Two pedestals hold the ends of a welding positioner's tilt axis, and this part joins them on a 900 x 450 mm frame of 60 mm square steel tube. From its centre, each pedestal's foot is centred at x = ±365 mm, 164 mm wide and 13 mm thick, with M10 x 25 screws at 0 and ±60 mm from there and y = ±200, and a lead hole of 30 mm at x = ±350, whose grommet has a 36 mm rim, 2 mm thick, under the foot; four M12 eyebolts at x = ±247, y = ±200 lift the 320 kg machine, their 20.5 mm shanks reaching through the plate into 16 mm holes in the frame, and an M6 earth screw sits at x = 0, y = 150. The drive peaks at 3,000 N·m about the x axis, both feet must sit in one plane, and 120 are made a year.

Flatness between the two feet decides the process. A 15 mm plate of S235 is plasma-cut, tapped and welded to the frame, and only then are both lands, from x = ±280 outward, milled 2 mm down in one clamping, which removes the weld's distortion. The middle stays as rolled. At the lands 13 mm remain, and the screws use 12 of them. The drive's peak puts 3,000 / 0.4 = 7,500 N on three screws, 2,500 N each, which M10 takes easily. The plate measures 894 x 444 mm, 3 mm inside the frame all round, to leave a step for the weld. The lead holes are 40 mm, wider than the feet's, so that they clear the grommets' 36 mm rims by 2 mm all round and no lead rubs on their edges.

CAD program (CadQuery, mm):

```python
"""Bed plate."""

import cadquery as cq


def corners_of(wide, deep, x=0, y=0):
    return [(x + i * wide / 2, y + k * deep / 2) for i in (-1, 1) for k in (-1, 1)]


SKIM = 2  # what is milled off a weldment's seats once it is welded
POSITIONER_BASE = (900, 450)
POSITIONER_PLATE = 15
POSITIONER_PORT = (350, 30)
POSITIONER_EYES = corners_of(494, 400)
POSITIONER_LAND = 280
POSITIONER_EARTH = (0, 150)
PEDESTAL_X = 365
PEDESTAL_SCREWS = [(x, y) for x in (-60, 0, 60) for y in (-200, 200)]

(long, deep), t = POSITIONER_BASE, POSITIONER_PLATE

part = (
    cq.Workplane("XY")
    .box(long - 6, deep - 6, t, centered=(True, True, False))
    .edges("|Z")
    .fillet(5)
)

# both pedestals' lands are milled in one clamping
lands = (
    cq.Workplane("XY", origin=(0, 0, t - SKIM))
    .pushPoints([(way * (POSITIONER_LAND + long) / 2, 0) for way in (-1, 1)])
    .rect(long - POSITIONER_LAND, deep)
    .extrude(SKIM)
)

result = (
    part.cut(lands)
    .copyWorkplane(cq.Workplane("XY", origin=(0, 0, t)))
    .pushPoints([(way * PEDESTAL_X + x, y) for way in (-1, 1) for x, y in PEDESTAL_SCREWS])
    .hole(10)
    .pushPoints(POSITIONER_EYES)
    .hole(12)
    .pushPoints([(way * POSITIONER_PORT[0], 0) for way in (-1, 1)])
    .hole(POSITIONER_PORT[1] + 10)  # for the leads
    .pushPoints([POSITIONER_EARTH])
    .hole(6)
)
```
